Until a vacuum pump is installed, its open inlet has to be guarded against dust, loose objects and knocks on the sealing edge, with the screen inside still visible for inspection. The guard lies on a CF300 flange, 356 mm across and 28 mm thick, with 30 holes of 10.4 mm for M10 on a 325.4 mm circle, the first two 6° either side of the outlet. Inside a recess of 313.5 mm a knife edge stands 0.65 mm below the flange face and must not be touched, and screw heads further in end 3.7 mm below it. The guard comes off before the pump runs, so it sees neither vacuum nor heat; 500 are needed a year.

Clear acrylic lets the screen be inspected with the inlet shut, and a plain disc can be laser cut from 3 mm sheet with no tooling. It only serves in transport and storage, so it needs no resistance to heat or process gas.

The disc is 356 mm across, like the flange: it covers the whole face and projects nowhere. Its flat underside rests only on the land outside the recess, which leaves the knife edge 0.65 mm of air.

Four M10 bolts through the flange's own holes hold it. A quarter turn is 7.5 hole pitches, so four equal steps are impossible. The holes stand at −6°, 90°, 174° and 270° instead, as two opposite pairs with steps of 96° and 84°. They are 11 mm wide, which gives the bolts 0.5 mm of play all round, and keep 9.8 mm of sheet to the edge.

CAD program (CadQuery, mm):

```python
"""Inlet cover."""

import math
import cadquery as cq

CLEAR = {3: 3.4, 4: 4.5, 5: 5.5, 6: 6.6, 8: 9, 10: 11, 12: 13}


def spaced(count, start=0):
    return [start + 360 * k / count for k in range(count)]


FLANGE_R = 178
INLET_BOLT_M = 10
INLET_BOLT_R = 162.7
INLET_BOLT_ANGLES = spaced(30, -6)
COVER_BOLT_ANGLES = [INLET_BOLT_ANGLES[k] for k in (0, 8, 15, 23)]
COVER_T = 3


def polar(r, angles):
    """Points round the axis, counted from -y."""
    return [
        (r * math.sin(math.radians(a)), -r * math.cos(math.radians(a)))
        for a in angles
    ]


cover = (
    cq.Workplane("XY")
    .circle(FLANGE_R)
    .extrude(COVER_T)
    .faces(">Z")
    .workplane(origin=(0, 0, COVER_T))
    .pushPoints(polar(INLET_BOLT_R, COVER_BOLT_ANGLES))
    .hole(CLEAR[INLET_BOLT_M])
)

result = cover
```
